A small robot's wheel is driven straight from a stepper motor, and this part joins the two. Distances run outward along the shaft from the motor's mounting face.

- Shaft: 5 mm diameter, ending at 20 mm with a 0.6 mm chamfer. A flat 2 mm from the axis runs from 5 mm to the end.
- Chassis wall: outer face at 2 mm. Screw heads reach 3.7 mm, more than 19 mm from the axis.
- Wheel: its plastic web lies from 19.5 to 22 mm, with a 10 mm centre hole and four 3.4 mm holes on a 16 mm circle. A 43 mm pocket opens inward from the web to 11 mm.
- A 1 mm ring with a 10.3 mm bore lies outside the web; M3 × 8 screws pass through both.
- Tyre: inner side at 9 mm. The shaft fixing must be reachable with the wheel on.
- The wheel's position along the shaft must repeat without measuring.
- Torque 0.13 N m peak, wheel load 5.8 N.
- 100 a year.

Running true on the shaft and a position that repeats are the two demands. Free-cutting brass, turned, gives both and takes small threads well.

The bore is reamed to 5.02 mm as a push fit. It ends in a floor 16.5 mm deep that meets the shaft's end, so pushing the hub home sets the wheel's position. The last 0.5 mm is left at the 4.8 mm drill size, where the shaft's 0.6 mm chamfer just fits. A 3 mm hole through the floor lets air out.

A neck 12 mm in diameter and 8 mm long reaches back towards the motor. Its M3 set screw sits 7 mm from the motor face, on the flat and in the open between chassis wall and tyre. The thread has 3.5 mm of wall.

The 22 × 8 mm flange backs the web and has four M3 threads, of which the screws use 4.5 mm. A 9.92 mm pilot, 4.5 mm long, centres the web and passes through the ring.

The model, in build123d:

```python
"""Wheel hub. Goes on the motor's 5 mm shaft to the bore's floor; the pilot centres the rim, the set screw in the neck bears on the flat. The flange's back is z = 0, 11.5 mm outward of the motor's mounting face; sizes named _X count from the robot's middle."""

import math
from build123d import *

M3 = 3
EDGE = 0.3  # broken edge
LEAD = 0.5  # lead-in chamfer
SHAFT_D, SHAFT_L = 5, 20  # the flat begins between chassis wall and tyre
TRACK = 144
RIM_W = 14
RIM_POCKET = 8.5
HUB_D, HUB_L = 22, 8
HUB_NECK_D, HUB_NECK_L = 12, 8
HUB_BORE = SHAFT_D + 0.02  # reamed, a push fit on the NEMA 17 shaft
HUB_DRILL, HUB_UNREAMED, HUB_VENT = 4.8, 0.5, 3  # the bore's floor stops on the shaft's end, and so sets the track
PILOT_D, PILOT_L, PILOT_PLAY = 10, 4.5, 0.08
HUB_PCD, HUB_SCREWS = 16, 4
SET_SCREW_X = 61
CHASSIS_W = 112
CHASSIS_T = 2
MOTOR_X = CHASSIS_W / 2 - CHASSIS_T
RIM_X = (TRACK - RIM_W) / 2
HUB_X = RIM_X + RIM_POCKET - HUB_L
HUB_FLOOR = MOTOR_X + SHAFT_L - HUB_X
UP = (Align.CENTER, Align.CENTER, Align.MIN)
DOWN = (Align.CENTER, Align.CENTER, Align.MAX)
HUB_HOLES = [(HUB_PCD / 2 * math.cos(a), HUB_PCD / 2 * math.sin(a)) for a in (math.radians(45 + 360 * k / HUB_SCREWS) for k in range(HUB_SCREWS))]

with BuildPart() as hub:
    Cylinder(HUB_D / 2, HUB_L, align=UP)
    chamfer(hub.edges(), EDGE)
    with Locations((0, 0, HUB_L)):
        Cylinder((PILOT_D - PILOT_PLAY) / 2, PILOT_L, align=UP)
    chamfer(hub.edges().group_by(Axis.Z)[-1], LEAD)
    Cylinder(HUB_NECK_D / 2, HUB_NECK_L, align=DOWN)
    chamfer(hub.edges().group_by(Axis.Z)[0], EDGE)
    with Locations(Plane((0, 0, -HUB_NECK_L), z_dir=(0, 0, -1))):
        CounterSinkHole(HUB_BORE / 2, HUB_BORE / 2 + LEAD, HUB_NECK_L + HUB_FLOOR - HUB_UNREAMED, counter_sink_angle=90)
        Hole(HUB_DRILL / 2, HUB_NECK_L + HUB_FLOOR)
        Hole(HUB_VENT / 2)
    with Locations(*HUB_HOLES):
        Hole(M3 / 2)
    with Locations(Plane((0, HUB_NECK_D / 2, SET_SCREW_X - HUB_X), z_dir=(0, 1, 0))):
        Hole(M3 / 2, HUB_NECK_D / 2)

result = hub.part
```
